- Motor-side pulley for the belt that bends a robot's wrist.
- Datum: the collar on the motor shaft; stations run outward.
- The shaft is 8 mm with a 3 mm key and ends at 12.7 mm. An M3 button-head screw with a washer 12 × 1 mm goes into its end.
- HTD 3M belt, 6 mm wide, at 8.5 to 14.5 mm; the driven pulley has 36 teeth for a 1:1 ratio, and guards the belt edge nearer the motor.
- A cover's inner face lies at 18 mm.
- Peak torque is 1.0 N m, reversing, at 3,000 rpm.
- Enclosed and dry.
- 300 a year.

The belt runs well out from the shaft's collar, so the pulley needs a hub to reach back. An 18 mm hub, 8 mm long, stands on the collar and puts the teeth in the belt's plane. Its 5 mm wall is thick enough for the keyway.

Beyond it comes the toothed rim: 36 teeth, 33.6 mm across, with a 1 mm flange at the outer end. The driven pulley guards the inner edge.

The cover leaves no room for a screw head on the end face. A 14 mm recess, 3 mm deep, swallows washer and head, 2.65 mm together, and the pulley ends at 16 mm. The shaft stops 0.3 mm short of the recess, so the washer clamps.

On the key, 1.0/0.004 = 250 N over 10.7 × 1.2 mm gives about 20 MPa. Turned 6061 with milled teeth, anodised, carries that.

The model, in build123d:

```python
"""Small pulley, drawn from its outer end: the flange's face lies on Z = 0, and Z runs inward to the shaft's collar at Z = 16."""

import math
from types import SimpleNamespace as Sizes
from build123d import *

def on_circle(angles, diameter, at=(0, 0)):
    return [(at[0] + diameter / 2 * math.cos(math.radians(a)), at[1] + diameter / 2 * math.sin(math.radians(a))) for a in angles]


def circle_of(count, diameter, start=0.0, at=(0, 0)):
    return on_circle([start + 360 * k / count for k in range(count)], diameter, at)


DRAFT = 1.5
LEAD_IN = 0.5
CLEAR = {2.5: 2.9, 3: 3.4, 4: 4.5, 5: 5.5, 6: 6.6, 8: 9, 10: 11}
KEYS = {8: (3, 5.4), 14: (5, 9.3), 19: (6, 12.3)}  # DIN 6885 keyway by shaft: width, reach from the axis
LARGE_PLUG = (14, 10)
SMALL_PLUG = (10, 8)
SERVO_80 = Sizes(side=80, corner=12, flange=9, long=122, pilot=70, holes=circle_of(4, 90, 45), screw=5, shaft=19, end=6, cap=46, cap_long=26, plug=LARGE_PLUG)
SERVO_60 = Sizes(side=60, corner=9, flange=7, long=118, pilot=50, holes=circle_of(4, 70, 45), screw=4, shaft=14, end=5, cap=46, cap_long=24, plug=SMALL_PLUG)
SERVO_40 = Sizes(side=40, corner=7, flange=5, long=95, pilot=30, holes=circle_of(4, 46, 45), screw=3, shaft=8, end=3, cap=30, cap_long=20, plug=SMALL_PLUG)
HTD_5M = Sizes(pitch=5, line=0.57, groove=3.2, deep=2.2, tip=0.5, flank=6, back=1.7)
HTD_3M = Sizes(pitch=3, line=0.38, groove=1.9, deep=1.25, tip=0.3, flank=10, back=1.2)
J1_BELT = Sizes(form=HTD_5M, teeth=40, motor_teeth=40, centres=75, wide=15, high=19, lip=2)
J3_BELT = Sizes(form=HTD_5M, teeth=32, motor_teeth=32, centres=182.5, wide=9, high=11, lip=1)
J4_BELT = Sizes(form=HTD_3M, teeth=36, motor_teeth=24, centres=70.3, wide=6, high=9, lip=1)
J5_BELT = Sizes(form=HTD_3M, teeth=36, motor_teeth=36, centres=141, wide=6, high=8, lip=1)
J1_PULLEY_RECESS, J3_PULLEY_RECESS, J5_PULLEY_RECESS, PULLEY_HUB, PULLEY_RIM = (24, 6), (20, -4.5), (14, -3), 8, 2.5
PULLEY_HUB_WALL = 5  # round the bore, deep enough for the keyway
J1 = Sizes(case=142, pilot=115, ring=118, output=96, shaft=45, bore=36, end=152, under=157, seat=170, top=193, step=202, face=209, pulley=136,
           case_holes=circle_of(12, 131, 15), case_screw=6, output_holes=circle_of(8, 70, 22.5), output_screw=8, dowel=(35, 0),
           pulley_holes=circle_of(4, 40.5, 45), pulley_screw=3, tube_holes=circle_of(3, 46, 90), tube=(32, 27, 54, 122))
J4 = Sizes(case=62, output=80, nose=58, shaft=28, bore=19, end=70, face=90, heads=97, split=106, seat=112, top=126.5, pulley=63,
           case_holes=circle_of(8, 52), case_screw=4, output_holes=circle_of(8, 71, 22.5), output_screw=4,
           pulley_holes=circle_of(4, 24, 45), pulley_screw=2.5, tube_holes=circle_of(3, 36, 90), tube=(18, 16, 44, 57))
J1_INPUT_RECESS, J4_INPUT_RECESS = ((j.shaft, j.end - j.pulley - belt.high) for j, belt in ((J1, J1_BELT), (J4, J4_BELT)))
OVER = Rot(180, 0, 0)


def arcs(rounds, inset=0.0, least=2.0):
    """Each round of an outline, set in by inset, as x, y, radius and the angles at which the outline enters and leaves it."""
    normals = [math.atan2(b[1] - a[1], b[0] - a[0]) - math.acos((a[2] - b[2]) / math.dist(a[:2], b[:2])) for a, b in zip(rounds, (*rounds[1:], rounds[0]))]
    out = []
    for (x, y, r), a, b in zip(rounds, (normals[-1], *normals), normals):
        sweep = (b - a) % math.tau if r > 0 else -((a - b) % math.tau)
        kept = math.copysign(max(math.copysign(1, r) * (r - inset), min(abs(r), least)), r)
        shift = (kept - r + inset) / math.cos(sweep / 2) if abs(kept - r + inset) > 1e-9 else 0
        out.append((x - shift * math.cos(a + sweep / 2), y - shift * math.sin(a + sweep / 2), kept, a, a + sweep))
    return out


def outline(rounds, inset=0.0, z=0.0):
    spots = [[Vector(x + r * math.cos(t), y + r * math.sin(t), z) for t in (a, (a + b) / 2, b)] for x, y, r, a, b in arcs(rounds, inset)]
    return Wire([edge for arc, after in zip(spots, (*spots[1:], spots[0])) for edge in (Edge.make_three_point_arc(*arc), Edge.make_line(arc[2], after[0]))])


def profile(rounds, inset=0.0):
    return Face(outline(rounds, inset))


def prism(rounds, z0, z1, inset=0.0, draft=DRAFT):
    """An outline at z0, drawn to z1 and narrowing by the draft."""
    if z1 < z0:
        return OVER * prism([(x, -y, r) for x, y, r in reversed(rounds)], -z0, -z1, inset, draft)
    face, way = profile(rounds, inset), (0, 0, z1 - z0)
    return Pos(0, 0, z0) * (Solid.extrude_taper(face, way, draft) if draft else Solid.extrude(face, way))


def rod(d, z0, z1):
    return Solid.make_cylinder(d / 2, abs(z1 - z0), Plane((0, 0, min(z0, z1))))


def block(x0, x1, y0, y1, z0, z1):
    return Solid.make_box(abs(x1 - x0), abs(y1 - y0), abs(z1 - z0), Plane((min(x0, x1), min(y0, y1), min(z0, z1))))


def half_section(points):
    """A half section of (radius, z), to revolve about Z."""
    return Face(Wire.make_polygon([(r, 0, z) for r, z in points]))


def at_each(places, solid, frame=Location()):
    return [frame * Pos(x, y) * solid for x, y, *_ in places]


def turned(points, *cuts):
    with BuildPart() as piece:
        revolve(half_section(points), Axis.Z)
        for cut in cuts:
            add(cut, mode=Mode.SUBTRACT)
    return piece.part


def eased(r, z, inward, along):
    """The two points of a lead-in at the corner r, z: on the end face, then on the round face."""
    return [(r + inward * LEAD_IN, z), (r, z + along * LEAD_IN)]


def keyway(bore, z0, z1):
    return block(0, KEYS[bore][1], -KEYS[bore][0] / 2, KEYS[bore][0] / 2, z0, z1)


def outside_radius(form, teeth):
    return teeth * form.pitch / math.tau - form.line


def groove(form, teeth, turn=0):
    """The rounds of one HTD groove: a round root, flared flanks, and a radius on the tip to each side."""
    r, half = outside_radius(form, teeth), form.groove / 2
    root, tips = r - form.deep + half, r - form.tip
    aside = form.flank + math.degrees(math.asin((half + form.tip - root * math.sin(math.radians(form.flank))) / tips))
    before, after = on_circle((turn - aside, turn + aside), 2 * tips)
    return [(*before, form.tip), (*on_circle([turn], 2 * root)[0], -half), (*after, form.tip)]


def grooves(form, teeth, z0, z1):
    """What is cut from a pulley's rim."""
    toothed = [spot for k in range(teeth) for spot in groove(form, teeth, 360 * k / teeth)]
    return rod(2 * outside_radius(form, teeth) + 1, z0, z1) - prism(toothed, z0, z1, draft=0)


def pulley_rim(belt, teeth, z=0):
    """Half section of flange and rim, from the flange's face at z."""
    r = outside_radius(belt.form, teeth)
    flange = round(r + PULLEY_RIM)
    return [(flange, z), (flange, z + belt.lip), (r, z + belt.lip), (r, z + belt.high)]


def pulley_section(belt, teeth, bore, recess=None, hub=0):
    """Half sections of a pulley with its flange on Z = 0, outside and inside, each from the flange; recess: diameter and depth, negative at the flange's end."""
    top, r = belt.high + hub, bore / 2
    outside = pulley_rim(belt, teeth) + ([(r + PULLEY_HUB_WALL, belt.high), (r + PULLEY_HUB_WALL, top)] if hub else [])
    low = [*eased(recess[0] / 2, 0, 1, 1), (recess[0] / 2, -recess[1]), (r, -recess[1])] if recess and recess[1] < 0 else eased(r, 0, 1, 1)
    high = [(r, top - recess[1]), (recess[0] / 2, top - recess[1]), (recess[0] / 2, top)] if recess and recess[1] > 0 else eased(r, top, 1, -1)[::-1]
    return outside, low + high


PULLEYS = {  # belt, teeth, bore, recess, hub; and the reducer whose hollow shaft it is screwed to, if it isn't keyed
    "J1 motor pulley": ((J1_BELT, J1_BELT.motor_teeth, SERVO_80.shaft, J1_PULLEY_RECESS), None),
    "J1 input pulley": ((J1_BELT, J1_BELT.teeth, J1.tube[0] + 1, J1_INPUT_RECESS), J1),
    "J3 pulley": ((J3_BELT, J3_BELT.motor_teeth, SERVO_60.shaft, J3_PULLEY_RECESS, PULLEY_HUB), None),
    "J4 motor pulley": ((J4_BELT, J4_BELT.motor_teeth, SERVO_40.shaft), None),
    "J4 input pulley": ((J4_BELT, J4_BELT.teeth, J4.tube[0] + 1, J4_INPUT_RECESS), J4),
    "Small pulley": ((J5_BELT, J5_BELT.motor_teeth, SERVO_40.shaft, J5_PULLEY_RECESS, PULLEY_HUB), None)}
name = "Small pulley"

(belt, teeth, bore, *_), unit = PULLEYS[name]
outside, inside = pulley_section(*PULLEYS[name][0])
fixing = at_each(unit.pulley_holes, rod(CLEAR[unit.pulley_screw], 0, belt.high)) if unit else keyway(bore, 0, belt.high + PULLEY_HUB)

result = turned(outside + inside[::-1], grooves(belt.form, teeth, belt.lip, belt.high), fixing)
```
